Design the pivot that ties a gas spring's rod to the side of a robot's cast aluminium arm.

Datum: the machined face of the arm's boss, outward positive.
- The boss has a 30 H7 hole, 42 mm deep, with an M8 thread beyond its floor.
- The spring's eye is 44 mm wide with a bushed 30 mm bore. Its middle must run at +38 mm, to stay in line with the spring's other end.
- A cap outside the eye is held by one long M8 screw that passes through the pivot into that thread. The cap must not pinch the eye.
- The spring pushes with up to 5 kN, across the pivot, and the eye rocks at every arm move.
- Dusty room, no regular greasing.
- One per robot, 300 a year.

The spring's 5 kN acts 38 mm from the boss, so the pivot's root carries 190 N m. A 30 mm pin with an 11 mm bore has a section modulus of 2,600 mm³ and sees 73 MPa, which suits plain C45. It is turned and drilled from bar.

- **Shank:** 30.04 mm, pressed 40 mm deep. It stops 2 mm short of the hole's floor, so the collar seats on the boss.
- **Collar:** 40 mm across and 16 mm long. It sets the eye's middle at 16 + 22 = 38 mm.
- **Journal:** 29.95 mm, so the eye turns freely. It is 44.2 mm long, and the cap clamps on its end and leaves the eye 0.2 mm of play.
- **Bore:** 11 mm, for the M8 screw to pass with room.

Pressure in the eye is 5,000 / (30 × 44) = 3.8 MPa.

The model, in build123d:

```python
"""Upper spring pin."""

from typing import NamedTuple
from build123d import *

WAYS = {"+X": (1, 0, 0), "-X": (-1, 0, 0), "+Y": (0, 1, 0), "-Y": (0, -1, 0), "+Z": (0, 0, 1), "-Z": (0, 0, -1)}
PILOT_PLAY = 0.05
PRESS = 0.04
LEAD_IN = 0.5


def spot(way, level=0, a=0, b=0):
    """The plane that looks along way, at level on that axis and (a, b) on the other two."""
    origin = [a, b]
    origin.insert("XYZ".index(way[1]), level)
    return Plane(origin, x_dir=(0, 1, 0) if way[1] == "X" else (1, 0, 0), z_dir=WAYS[way])


def half_section(profile):
    """The face of a profile of (diameter, height) in the XZ plane."""
    points = [(d / 2, 0, z) for d, z in profile]
    return Face(Wire.make_polygon([p for p, q in zip(points, points[1:] + points[:1]) if p != q]))


class Turned(NamedTuple):
    """A piece turned about z: its outside and its bore as (diameter, z), both with z rising."""
    outside: tuple
    bore: tuple = ()

    def profile(self):
        """The closed half section, with a lead-in on each square outer corner."""
        points = [*self.outside, *(self.bore or ((0, self.outside[0][1]), (0, self.outside[-1][1])))[::-1]]
        broken = []
        for before, here, after in zip([points[-1], *points], points, [*points[1:], points[0]]):
            p = Vector(here[0] / 2, here[1])
            u, v = Vector(before[0] / 2, before[1]) - p, Vector(after[0] / 2, after[1]) - p
            if here[0] and abs(u.dot(v)) < 1e-9 and u.cross(v).Z < 0 and min(u.length, v.length) > 2.2 * LEAD_IN:
                broken += [(2 * q.X, q.Y) for q in (p + u.normalized() * LEAD_IN, p + v.normalized() * LEAD_IN)]
            else:
                broken.append(here)
        return broken


def steps(start, *runs):
    """(diameter, z) points from a first z and a (diameter, last z) for each step."""
    return tuple(p for (d, end), begin in zip(runs, (start, *(z for _, z in runs))) for p in ((d, begin), (d, end)))


SPRING_PLANE = -250
ARM_OUTSIDE = -212
UPPER_EYE = (64, 44, 42)


def spring_pin(eye):
    near, far = ARM_OUTSIDE - SPRING_PLANE - eye[1] / 2, ARM_OUTSIDE - SPRING_PLANE + eye[1] / 2 + 0.2
    return Turned(steps(2 - eye[2], (30 + PRESS, 0), (40, near), (30 - PILOT_PLAY, far)), steps(2 - eye[2], (11, far)))


def turn(profile, axis="Z", at=(0, 0), mode=Mode.ADD):
    plane = spot("+" + axis, 0, *at)
    revolve(plane * half_section(profile), Axis(plane.origin, plane.z_dir), mode=mode)


def machine(*cuts):
    for cut in cuts:
        add(cut.cutters(), mode=Mode.SUBTRACT)


blank = spring_pin(UPPER_EYE)
cuts = ()

with BuildPart() as part:
    turn(blank.profile())
    machine(*cuts)

result = part.part
```
